- Job: locks the swivel of a bench vise. Two screws draw it up into the fixed base from below; when they are eased half a turn (0.75 mm) it must drop free by itself.
- Heights are from the bench top, positions from the swivel axis.
- Base: a dry iron cone, 125 mm across at the bench and narrowing upward at 15 degrees to the axis, to 117 mm at 15 mm height.
- Vise body above: flat underside at 15 mm, which the part must not reach when tight.
- Lock screws: two, M10, from above, 51 mm either side of the axis, ending 3 mm above the bench.
- Each screw pulls with up to 6 kN.
- Friction 0.15 on the cone.
- The bench closes the space below.
- Quantity: 5,000 a year.

Two pulls of 6 kN near the rim, and a cone all round to press on: the part is a stiff plate that bends most at its screws. I make it of ductile iron, sand cast without a core, then turned and tapped.

It lies from 2 to 14 mm above the bench. That leaves 1 mm under the body for take-up as the cone wears, and 2 mm below for sinking. The upper 7 mm carry the 15 degree cone. Its slope of 0.27 exceeds the friction of 0.15, so it doesn't stick. Below it is a plain cylindrical land.

The middle is an 80 x 40 mm window with its long side across the line of the screws. This saves iron and leaves about 40 mm of width at each screw, against 20 mm elsewhere. The screws get 11 mm of thread, a little over their diameter.

CAD program (FreeCAD, mm):

```python
"""Clamp ring."""

from math import radians, tan
import FreeCAD as App
import Part
from FreeCAD import Vector

DRAFT = 1.2  # of the sand castings, from their parting
LIP_R, LIP_Z, WEDGE = 58.5, 15, 15  # under the lip the bore is a cone for the ring, too steep to lock itself
RING_Z, LAND_Z, RING_TOP, WINDOW_L, WINDOW_W = 2, 7, 14, 80, 40
LOCK_Y = 51
LOCK_D = 10
LOCKS = [(0, -LOCK_Y), (0, LOCK_Y)]


def wedge_r(z):
    """The radius of the cone on which the clamp ring grips the base."""
    return LIP_R + (LIP_Z - z) * tan(radians(WEDGE))


# The window is a drafted slot: a straight middle between two half cones
r1 = WINDOW_W / 2
r2 = r1 - RING_TOP * tan(radians(2 * DRAFT))
end_x = (WINDOW_L - WINDOW_W) / 2
window_top = RING_Z + RING_TOP

profile = Part.makePolygon([
    Vector(-end_x, -r1, RING_Z),
    Vector(-end_x, r1, RING_Z),
    Vector(-end_x, r2, window_top),
    Vector(-end_x, -r2, window_top),
    Vector(-end_x, -r1, RING_Z),
])
middle = Part.Face(profile).extrude(Vector(2 * end_x, 0, 0))

ends = []
for side in (-1, 1):
    x = side * end_x
    half = Part.makePolygon([
        Vector(x, 0, RING_Z),
        Vector(x, -side * r1, RING_Z),
        Vector(x, -side * r2, window_top),
        Vector(x, 0, window_top),
        Vector(x, 0, RING_Z),
    ])
    ends.append(Part.Face(half).revolve(Vector(x, 0, 0), Vector(0, 0, 1), 180))
window = middle.multiFuse(ends).removeSplitter()

land = Part.makeCylinder(wedge_r(LAND_Z), LAND_Z - RING_Z, Vector(0, 0, RING_Z))
wedge = Part.makeCone(
    wedge_r(LAND_Z), wedge_r(RING_TOP), RING_TOP - LAND_Z, Vector(0, 0, LAND_Z)
)
result = land.fuse(wedge).cut(window)

for x, y in LOCKS:
    hole = Part.makeCylinder(LOCK_D / 2, RING_TOP, Vector(x, y, RING_Z - 1))
    result = result.cut(hole)

result = result.removeSplitter()
Part.show(result)
```
